- Right half of the body of a 13.7 kg electric aircraft, flown outdoors at -20 to 60 °C. 200 a year.
- Datum: floor under the rotors' centre; x forward, y left, z up. The halves part at y = 0.
- Inside: seven bonded cross frames from x -366 to 512, and a battery at x 138 to 333, y to -68, z 184 to 266.
- The wing root stands at y -100. Bosses pass through the side at (x, z): Ø32 at (24, 300), Ø17 at (135, 298), Ø14 at (72, 302), and a 74 × 17 slot shape at (-33, 295.5).
- Belly: M4 leg screws at x -158, -117, 300 and 326, y -18; load plate 124 long at x 45, z 154; controller cover 86 long at x -220, z 165.5, rising 7.5° aft; motor leads leave near x -337.
- Top: covers from x -258 to 495.
- M6 aerial at x -219, z 250.
- The nose bends the whole body with 22 N m.

The body is mostly a fairing round frames that carry the point loads, so it can be thin. I thermoform it in ASA, which stands sun, with a 0.8 mm wall. In a closed ring of 90 mm radius, 22 N m gives 22,000 / (π × 90² × 0.8) = 1.1 MPa. The hatch openings raise that, so buckling beside them needs a test.

The half is 95 mm wide at most, inside the wing root's plane. Its sides lean 1.5° at the parting so that it leaves the tool, and it stops 0.09 mm short of the centre plane.

After forming, the larger openings are routed, and the holes for leg screws and aerial are drilled. Boss holes have 0.4 mm of play all round. The belly openings have 8.5 mm corners and are 17 mm longer than their covers, so each cover lies between the radii. Leg screws get 5 mm holes and the aerial 6.4 mm. A 34 × 17 mm slot lets out motor leads and cooling air.

The model, in CadQuery:

```python
"""Right pod half."""

import math
import cadquery as cq

GLUE = 0.15  # bond line between a skin and what it holds
SEAM = 0.09  # each half shell ends this far from its parting plane
SHELL_DRAFT = 1.5  # degrees, at the parting of the pod's halves
RUN_OUT = 36  # bodies are faired on past their open ends, and cut there
POD = ((-368, 26, 195, 275, 237, 2.3, 2.3), (-300, 47, 176, 283, 250, 2.4, 2.6), (-220, 65, 162, 294, 266, 2.6, 2.9),
       (-135, 80, 154, 312, 282, 2.8, 3), (-40, 90, 148, 331, 296, 3.4, 3), (60, 94, 146, 337, 300, 3.6, 3),
       (160, 95, 146, 338, 290, 2.9, 3), (260, 94, 146, 338, 268, 2.5, 3), (360, 88, 146, 332, 248, 2.4, 2.8),
       (440, 76, 148, 313, 234, 2.3, 2.6), (510, 56, 159, 280, 222, 2.2, 2.3), (560, 35, 178, 247, 213, 2.1, 2.1),
       (585, 19, 192, 225, 209, 2, 2), (596, 7, 200, 214, 207, 2, 2))
POD_WALL = 0.8
ROUTED_R = 8.5  # corner radius of the pod's deep openings
HATCH_GAP = 0.7
FRONT_HATCH, FRONT_SLOPE = (158, 316), 8.5  # plane of the sill, from its rear end
FRONT_HATCH_LENGTH, FRONT_HATCH_R = 341, 17
CENTRE_HATCH_REAR = -258
DECK_REAR = 84
DECK_Z = 329.5
CENTRE_CORNER = 9
CENTRE_SILL = ((-216, 282), (-164, 292), (-125, 301), (-73, 315), (-18, 325), (30, 328.5), (DECK_REAR, DECK_Z))
LEG_FRAME_X = -145
FLOOR_FRAME_X = 307
PAYLOAD_X = 45
PAYLOAD_Z = 154
PAYLOAD_LENGTH = 124
DIPOLE_X = -219
DIPOLE_Z = 250
DIPOLE_HOLE = 6.4
REAR_BOW = (LEG_FRAME_X, 151, (-20, 35))  # x, top and seat
FRONT_BOW = (FLOOR_FRAME_X, 143.5, (-14, 26))
BOW_SCREW_Y = 18
BOW_SCREW_EDGE = 7
MAIN_JOINER, FRONT_JOINER = (24, 300, 27), (135, 298, 12)  # x, z and sleeve
WING_SCREW = (72, 302)
ROOT_PLUG = (-33, 295.5)  # x and z of the root connector
BOSS_WALL = 2.5
BOSS_PLAY = 0.4
ESC_SCREWS = 77
BELLY_HATCH, BELLY_SLOPE = (-220, 165.5), 7.5  # x and z of the cover that carries the pusher's controller


def sin(degrees):
    return math.sin(math.radians(degrees))


def cos(degrees):
    return math.cos(math.radians(degrees))


def tan(degrees):
    return math.tan(math.radians(degrees))


def between(points, u):
    """Straight interpolation in a table of (u, v) whose u rises."""
    k = min(max(sum(p[0] <= u for p in points), 1), len(points) - 1)
    (u0, v0), (u1, v1) = points[k - 1], points[k]
    return v0 + (v1 - v0) * (u - u0) / (u1 - u0)


def distances(points):
    """The way along a line of points, from its first point to each."""
    run = [0]
    for a, b in zip(points, points[1:]):
        run.append(run[-1] + math.dist(a, b))
    return run


def blend(rows, x):
    """The row at x, on fair curves that pass through the given rows and never overshoot them."""
    k = min(max(sum(r[0] <= x for r in rows) - 1, 0), len(rows) - 2)
    step = rows[k + 1][0] - rows[k][0]
    t = (x - rows[k][0]) / step

    def slope(i, column):
        p, q = ((rows[j + 1][column] - rows[j][column]) / (rows[j + 1][0] - rows[j][0]) for j in (max(i - 1, 0), min(i, len(rows) - 2)))
        return 2 * p * q / (p + q) if p * q > 0 else 0

    return [(1 + 2 * t) * (1 - t) ** 2 * rows[k][c] + t * (1 - t) ** 2 * step * slope(k, c)
            + t * t * (3 - 2 * t) * rows[k + 1][c] + t * t * (t - 1) * step * slope(k + 1, c) for c in range(1, len(rows[0]))]


def contour(rows, x, wall=0, count=24):
    """Evenly spaced (y, z) up the left side of the pod's section at x, wall inside the skin."""
    if wall:
        fine, aft, fore = (contour(rows, x + d, 0, 96) for d in (0, -0.25, 0.25))
        points = []
        for k in range(0, 97, 96 // count):
            (y0, z0), (y1, z1) = fine[max(k - 1, 0)], fine[min(k + 1, 96)]
            ny, nz, _ = cq.Vector((z1 - z0) * (0 < k < 96), y0 - y1, 0).normalized().toTuple()
            depth = wall * math.hypot(1, 2 * ((fore[k][0] - aft[k][0]) * ny + (fore[k][1] - aft[k][1]) * nz))
            points.append((fine[k][0] - depth * ny, fine[k][1] - depth * nz))
        return points
    half, keel, crown, mid, above, below = blend(rows, x)
    fine = []
    for angle in range(-90, 91):
        high, n = (crown - mid, above) if angle > 0 else (mid - keel, below)
        radius = (cos(angle) ** n + abs(sin(angle)) ** n) ** (-1 / n)
        y = round(half * radius * cos(angle), 9)
        fine.append((y, mid + (high - tan(SHELL_DRAFT) * y) * radius * sin(angle)))
    run = distances(fine)
    tables = [list(zip(run, column)) for column in zip(*fine)]
    return [tuple(between(table, run[-1] * k / count) for table in tables) for k in range(count + 1)]


def pod_width(x, z, wall=POD_WALL + GLUE):
    """Half width of the pod at x and z."""
    return between([p[::-1] for p in contour(POD, x, wall, 96)], z)


def flank(rows, x, wall, side):
    points = [cq.Vector(x, side * y, z) for y, z in contour(rows, x, wall)]
    step = (points[1] - points[0]).Length
    ways = [cq.Vector(0, way * side, tan(SHELL_DRAFT)) * step for way in (1, -1)]
    return cq.Edge.makeSpline(points, tangents=ways, parameters=list(range(len(points))), scale=False)


def hull_stations(rows, start, end):
    """Stations along the skin, which crowd toward both ends."""
    xs = [start + (end - start) * k / 400 for k in range(401)]
    run = distances([(x, 2 * blend(rows, x)[0]) for x in xs])
    count = round(run[-1] / 16)
    return [between(list(zip(run, xs)), run[-1] * (k / count - 0.06 * sin(360 * k / count))) for k in range(count + 1)]


def hull(rows, wall=0):
    """The pod as one smooth solid. With wall, the room inside: it runs out at both ends."""
    past = 0.5 * bool(wall)
    xs = hull_stations(rows, rows[0][0] - RUN_OUT, rows[-1][0] + past)
    body = cq.Solid.makeLoft([cq.Wire.assembleEdges([flank(rows, x, wall, 1), flank(rows, x, wall, -1)]) for x in xs])
    keep = cq.Workplane(origin=(rows[0][0] - 10 * past, 0, 0)).box(1100, 400, 500, centered=(False, True, False))
    return cq.Workplane(obj=body).intersect(keep)


def in_pod_side(x, z):
    """A place just inside the pod's left side, z along its normal."""
    normal = (pod_width(x - 5, z) - pod_width(x + 5, z), 10, pod_width(x, z - 5) - pod_width(x, z + 5))
    return cq.Plane(origin=(x, pod_width(x, z) - 0.1, z), xDir=(10, -normal[0], 0), normal=normal)


def bow_screws(seat):
    """x and y of a landing bow's two screws on the left, from its middle."""
    return [(x, BOW_SCREW_Y) for x in (seat[0] + BOW_SCREW_EDGE, seat[1] - BOW_SCREW_EDGE)]


def routed(place, slope, centre, length, width, radius):
    """A cutter with rounded corners, seen from the side; centre is measured from place, along the slope."""
    return (
        cq.Workplane("XZ", origin=(place[0], 0, place[1]))
        .transformed(rotate=(0, 0, -slope))
        .center(*centre)
        .rect(length, width)
        .extrude(-120)
        .edges("|Y")
        .fillet(radius)
    )


def centre_opening():
    rear, level = CENTRE_HATCH_REAR, CENTRE_SILL[0][1]
    return (
        cq.Workplane("XZ")
        .spline(CENTRE_SILL, tangents=((1, 0), (1, 0)))
        .lineTo(200, DECK_Z)
        .lineTo(200, 380)
        .lineTo(rear, 380)
        .lineTo(rear, level + CENTRE_CORNER)
        .tangentArcPoint((rear + CENTRE_CORNER, level), relative=False)
        .close()
        .extrude(-120)
    )


def pod_openings():
    """What is routed out of the pod's halves, seen from the side."""
    return [
        centre_opening(),
        routed(FRONT_HATCH, FRONT_SLOPE, (FRONT_HATCH_LENGTH / 2, 45 - HATCH_GAP / 2), FRONT_HATCH_LENGTH, 90, FRONT_HATCH_R),
        routed((PAYLOAD_X, PAYLOAD_Z), 0, (0, -15), PAYLOAD_LENGTH + 2 * ROUTED_R, 30, ROUTED_R),
        routed(BELLY_HATCH, BELLY_SLOPE, (0, -15), ESC_SCREWS + 9 + 2 * ROUTED_R, 30, ROUTED_R),
        # the pusher's leads and the cooling air leave here
        cq.Workplane("XZ").center(-337, 180.5).slot2D(34, 2 * ROUTED_R, -16).extrude(-120),
    ]


def boss_outlines(play=0):
    """The root fairing's bosses, which pass through the pod's side."""
    bosses = cq.Workplane("XZ")
    for x, z, sleeve in (MAIN_JOINER, FRONT_JOINER):
        bosses = bosses.moveTo(x, z).circle(sleeve / 2 + BOSS_WALL + play)
    return (
        bosses.moveTo(*WING_SCREW)
        .circle(7 + play)
        .moveTo(*ROOT_PLUG)
        .slot2D(74 + 2 * play, 17 + 2 * play)
        .extrude(-120)
    )


def pod_half():
    left = cq.Workplane(origin=(-500, SEAM, 0)).box(1300, 200, 500, centered=False)
    half = hull(POD).cut(hull(POD, POD_WALL)).intersect(left)
    for opening in (*pod_openings(), boss_outlines(BOSS_PLAY)):
        half = half.cut(opening)
    dipole = (
        cq.Workplane(in_pod_side(DIPOLE_X, DIPOLE_Z))
        .workplane(offset=POD_WALL + GLUE + 0.1 - 5)
        .circle(DIPOLE_HOLE / 2)
        .extrude(10)
    )
    half = half.cut(dipole)
    for x, top, seat in (REAR_BOW, FRONT_BOW):
        screws = cq.Workplane(origin=(x, 0, top - 10)).pushPoints(bow_screws(seat)).circle(2.5).extrude(20)
        half = half.cut(screws)
    return half


result = pod_half().mirror("XZ")
```
